The top of a model truck's front bumper needs steadying from the shock tower behind it. Distances run rearward from the bumper's mounting plane, heights from the ground.

Front fixings: two points on that plane, 26.5 mm each side of the centreline, 89 mm high. Rear fixings: two points 47.5 mm back, 8 mm each side, 102 mm high. At all four a 2.9 mm tapping screw enters your part lengthwise by 8 mm.

The bumper's own feet carry head-on hits into the chassis. Your part holds its top against 30 N a side from brush and handling. In a harder hit it may bend, but it should recover and not snap. It must work in frost and after soaking in fuel. The order is 10,000 a year.

The fixings are out of line by 18.5 mm across and 13 mm in height, so the part has to step somewhere. I put the whole step 24 mm back: on each side a 5.2 mm round bar leads straight from each fixing to that plane, and crosses it in a diagonal. A 4.2 mm bar ties left to right between the rear bosses, where the thicker section and the steel screws relieve its corners.

The diagonals are where it bends. With both ends held, 30 N × 22.6 / 2 on a 5.2 mm round gives 25 MPa. A harder hit flexes them, which is why the material is unfilled PA6; a glass-filled grade would crack sooner. In frost even PA6 cracks from a sharp inside corner, and the ends of the diagonals are just where the bending is greatest. So the bar turns there in bends with a radius of 1.5 mm on the inside.

Each end thickens to a 6 mm boss, 9 mm long, with a 2.3 mm pilot hole for the screw. It is moulded in one piece, with the parting stepping from the lower bars to the upper ones and side cores for the holes.

The part in CadQuery (millimetres):

```python
"""Bumper brace."""

import math

import cadquery as cq

WHEELBASE = 280
PILOT = 2.3
UPSTAND = (-2, 4)
TOWER_SCREW = (8, 102)
FRONT = dict(x=-WHEELBASE / 2)
BUMPER_X = -191.5
BUMPER_SCREW = (26.5, 89)
SIDES = (1, -1)


def bent(start, knee, rise, end, inside, d):
    """A round bar along x from start to end with two square bends at knee, stepping by rise (y, z) between them; inside is the radius in the crook of each."""
    r = inside + d / 2
    length = math.hypot(*rise)
    plane = cq.Plane(origin=start, xDir=(1, 0, 0), normal=(0, -rise[1], rise[0]))
    path = (
        cq.Workplane(plane)
        .moveTo(0, 0)
        .lineTo(knee - r, 0)
        .tangentArcPoint((r, r))
        .lineTo(knee, length - r)
        .tangentArcPoint((r, r))
        .lineTo(end, length)
    )
    return cq.Workplane("YZ", origin=start).circle(d / 2).sweep(path)


TUBE_D = 5.6
BRACE_BACK, BRACE_KNEE = FRONT["x"] - UPSTAND[1] - BUMPER_X, 24
BEND_INSIDE = 1.5  # cold nylon cracks from a sharp corner
TIE_X = BRACE_BACK - 4.5  # the middle of the rear bosses


def screw_rods(d):
    """Rods of diameter d, 9 long, inward from the four screw mouths."""
    front = (
        cq.Workplane("YZ")
        .pushPoints([(s * BUMPER_SCREW[0], BUMPER_SCREW[1]) for s in SIDES])
        .circle(d / 2)
        .extrude(9)
    )
    rear = (
        cq.Workplane("YZ", origin=(BRACE_BACK, 0, 0))
        .pushPoints([(s * TOWER_SCREW[0], TOWER_SCREW[1]) for s in SIDES])
        .circle(d / 2)
        .extrude(-9)
    )
    return front.union(rear)


rise = (TOWER_SCREW[0] - BUMPER_SCREW[0], TOWER_SCREW[1] - BUMPER_SCREW[1])
tube = bent((0, *BUMPER_SCREW), BRACE_KNEE, rise, BRACE_BACK, BEND_INSIDE, TUBE_D - 0.4)
tie = (
    cq.Workplane("XZ", origin=(TIE_X, 0, TOWER_SCREW[1]))
    .circle(4.2 / 2)
    .extrude(TOWER_SCREW[0], both=True)
)

result = (
    tube.union(tube.mirror("XZ"))
    .union(tie)
    .union(screw_rods(6))  # bosses
    .cut(screw_rods(PILOT))
)
```
